Riders on a planting machine sit under a cloth roof with a sloping wing on each side. This is the cloth of one wing.

Measured from the wing's front end and down the slope from its hinge line:
- The frame is 3,335 mm long and ends 1,000 mm down the slope.
- Six ribs, 20 mm wide, run down the slope. The first is centred 50 mm from the front, the others follow at 655 mm.
- Rails cross under the ribs at 43 to 68 mm and at 975 to 1,000 mm.
- The roof's own cloth reaches 45 mm past the hinge line and lies on top. Rain must run off over the joint.
- It is held by nylon ties 4.8 mm wide and replaced by the owner without tools beyond a knife.
- Wind presses or lifts with 140 Pa.
- 120 a year.

An owner with a knife should be able to change it, so the cloth is one flat rectangle with no sewn pockets. It is cut from 0.5 mm fabric, 3,335 × 978 mm. It starts 22 mm below the hinge line, so the roof's cloth overlaps it by 23 mm and sheds water onto it.

Ties loop through the cloth and round each rib, 110 and 940 mm down the slope. Both places miss the rails, which would block a loop. Each tie has a 6 mm hole on either side of its rib, 21.3 mm apart, so it goes straight down past the tube.

The last rib is centred only 10 mm from the rear edge, so its ties have one hole and pass round the edge instead. That makes 22 holes for 12 ties. Wind on the whole cloth is 140 × 3.26 m² = 457 N, or 38 N a tie on average.

The part in build123d (millimetres):

```python
"""Wing cloth. x runs rearward from the middle of its length, y down the slope from the hinge line."""

import math
from build123d import *

LEFT, RIGHT = -1, 1
SIDE = {LEFT: "Left", RIGHT: "Right"}


def sin(angle):
    return math.sin(math.radians(angle))


def tan(angle):
    return math.tan(math.radians(angle))


CLOTH_T = 0.5
TIE = (4.8, 1.3)
RIB = (20, 20, 1.2)
RIB_PITCH = 655
RIBS = 6
RIBS_X = [(k - (RIBS - 1) / 2) * RIB_PITCH for k in range(RIBS)]
CANOPY_L = (RIBS - 1) * RIB_PITCH + 3 * RIB[0]
WING = 1000


def outline(*corners):
    """A face through corners (x, y) or (x, y, radius)."""
    edges, ends = [], []
    for before, corner, after in zip(corners[-1:] + corners[:-1], corners, corners[1:] + corners[:1]):
        p, r = Vector(*corner[:2]), corner[2] if len(corner) > 2 else 0
        a, b = (Vector(*before[:2]) - p).normalized(), (Vector(*after[:2]) - p).normalized()
        half = a.get_angle(b) / 2
        ends.append((p + a * (r / tan(half)), p + b * (r / tan(half))) if r else (p, p))
        if r:
            edges.append(Edge.make_three_point_arc(ends[-1][0], p + (a + b).normalized() * (r / sin(half) - r), ends[-1][1]))
    edges += [Edge.make_line(p[1], q[0]) for p, q in zip(ends, ends[1:] + ends[:1]) if (p[1] - q[0]).length > 1e-6]
    face = Face(Wire(edges))
    return face if face.normal_at().Z > 0 else -face


def oblong(x0, y0, x1, y1, r=0):
    return outline((x0, y0, r), (x1, y0, r), (x1, y1, r), (x0, y1, r))


def plate(t, shape, holes=(), windows=()):
    """A flat piece: its outline, holes as (diameter, places), and windows."""
    with BuildPart() as part:
        with BuildSketch():
            add(shape)
            for window in windows:
                add(window, mode=Mode.SUBTRACT)
            for d, spots in holes:
                with Locations(*spots):
                    Circle(d / 2, mode=Mode.SUBTRACT)
        extrude(amount=t)
    return part.part


TIE_HOLE, TIE_LEG = 6, (RIB[0] + TIE[1]) / 2
CLOTH_FROM = (-9, 22)
WING_TIES = (110, 940)

holes = [(x + RIB[0] + way * TIE_LEG, y) for x in RIBS_X for y in WING_TIES for way in SIDE if x < RIBS_X[-1] or way < 0]

result = plate(CLOTH_T, oblong(-CANOPY_L / 2, CLOTH_FROM[1], CANOPY_L / 2, WING), [(TIE_HOLE, holes)])
```
